Barrel for the hydraulic cylinder that sweeps a milking robot's forearm. The datum is its base end. There a stainless cap 48 mm in diameter closes it, with a spigot 31.9 mm wide and 4 long. A bronze piston for a 32 mm bore, 24 mm long with an O-ring, travels 165 mm from the spigot. At the other end an aluminium gland screws on from outside with M42x1.5, its thread reaching from 11 to 26 mm back from the barrel's end; ahead of the thread, an O-ring in the gland seals on 39 mm. A light guard of 1.5 mm stainless sheet is fixed along the outside. Working pressure is 50 bar, with 80 when a cow kicks the arm. Hosed daily. 1,000 a year.

Spigot, piston and stroke add up to 4 + 24 + 165 = 193 mm, and that is the length. I take drawn tube in 304 stainless, which can be welded to the cap and needs no paint. The bore is ground from both ends to 32 mm, so the piston's seal runs on a fine surface.

The outside is 42 mm. Pressure alone would ask for less than this 5 mm wall, but the gland's thread needs it. In front of the thread the last 9 mm are turned down to 39 mm for the O-ring. The wall there is 3.5 mm, and at 80 bar the hoop stress is 8 x 32 / (2 x 3.5) = 37 N/mm².

The nose is chamfered outside, so that it slides under the gland's seal, and inside, so that the piston's seal enters without a cut.

CAD program (FreeCAD, mm):

```python
"""Short barrel."""

import FreeCAD as App
import Part
from FreeCAD import Vector

BORE = 32
BARREL_D = 42
BARREL_NOSE = 9
NOSE_D = 39
BASE_SPIGOT = 4
PISTON_L = 24
SHORT_STROKE = 165


def turned(profile):
    """A profile of (radius, height) revolved about the Z axis."""
    points = [Vector(r, 0, z) for r, z in profile]
    face = Part.Face(Part.makePolygon(points + points[:1]))
    return face.revolve(Vector(0, 0, 0), Vector(0, 0, 1), 360)


def barrel_length(stroke):
    return BASE_SPIGOT + PISTON_L + stroke


def barrel(stroke):
    a, b, end = BORE / 2, BARREL_D / 2, barrel_length(stroke)
    nose, step = NOSE_D / 2 - 0.03, end - BARREL_NOSE
    return turned([(a, 0), (b, 0), (b, step - 1), (nose, step + 0.5), (nose, end - 2), (nose - 0.8, end), (a + 0.6, end), (a, end - 2)])


result = barrel(SHORT_STROKE)
Part.show(result)
```
